In a fan-cooled power module, air flows rearwards past a choke and a transformer, and must be kept from bypassing the finned heat sink on their left through the space between them. Taking the case's rear left lower corner as datum (x right, y forward, z up), the choke begins at y 188.5, the transformer ends at y 181 with a pin rail to y 184.5 below z 9.6, screw heads on the heat sink reach x 34.4, a step in the lid comes in to x 94.6, and the lid's film-lined underside is at z 39.9. Both wound parts carry up to 400 V and the air is warm, at up to about 60 °C; 50,000 pieces a year are wanted.

What is needed is a light, insulating wall in a gap of 7.5 mm between live parts. Flame-retardant polycarbonate film, 0.5 mm thick, insulates and takes little of the gap. A metal plate would need its own clearance on both sides.

The wall stands at y 185, with more than 3 mm to the choke and to the transformer's body. It spans x 36 to 91, which blocks most of the way past the sink, and it clears the screw heads by 1.6 mm. It hangs down to z 14, which leaves 4.4 mm above the pin rail.

A foot 12 mm long is folded at the top and stuck under the lid, so no screw comes near the live parts. The blank is a plain rectangle, cut on a steel-rule die and folded hot.

CAD program (CadQuery, mm):

```python
"""Baffle."""

import cadquery as cq

H = 41.4
T = 1
R = 1
FILM = 0.5
BAFFLE_X, BAFFLE_Y, BAFFLE_Z, BAFFLE_FOOT = (36, 91), 185, 14, 12  # parts boost choke from transformer, and turns the air into the fins

foot = H - T - 1.5 * FILM
outer_y, outer_z = BAFFLE_Y + FILM / 2, foot + FILM / 2
inner_y, inner_z = BAFFLE_Y - FILM / 2, foot - FILM / 2

baffle = (
    cq.Workplane("YZ", origin=(BAFFLE_X[0], 0, 0))
    .moveTo(BAFFLE_Y - BAFFLE_FOOT, outer_z)
    .lineTo(outer_y - R - FILM, outer_z)
    .tangentArcPoint((outer_y, outer_z - R - FILM), relative=False)
    .lineTo(outer_y, BAFFLE_Z)
    .lineTo(inner_y, BAFFLE_Z)
    .lineTo(inner_y, inner_z - R)
    .tangentArcPoint((inner_y - R, inner_z), relative=False)
    .lineTo(BAFFLE_Y - BAFFLE_FOOT, inner_z)
    .close()
    .extrude(BAFFLE_X[1] - BAFFLE_X[0])
)

result = baffle
```
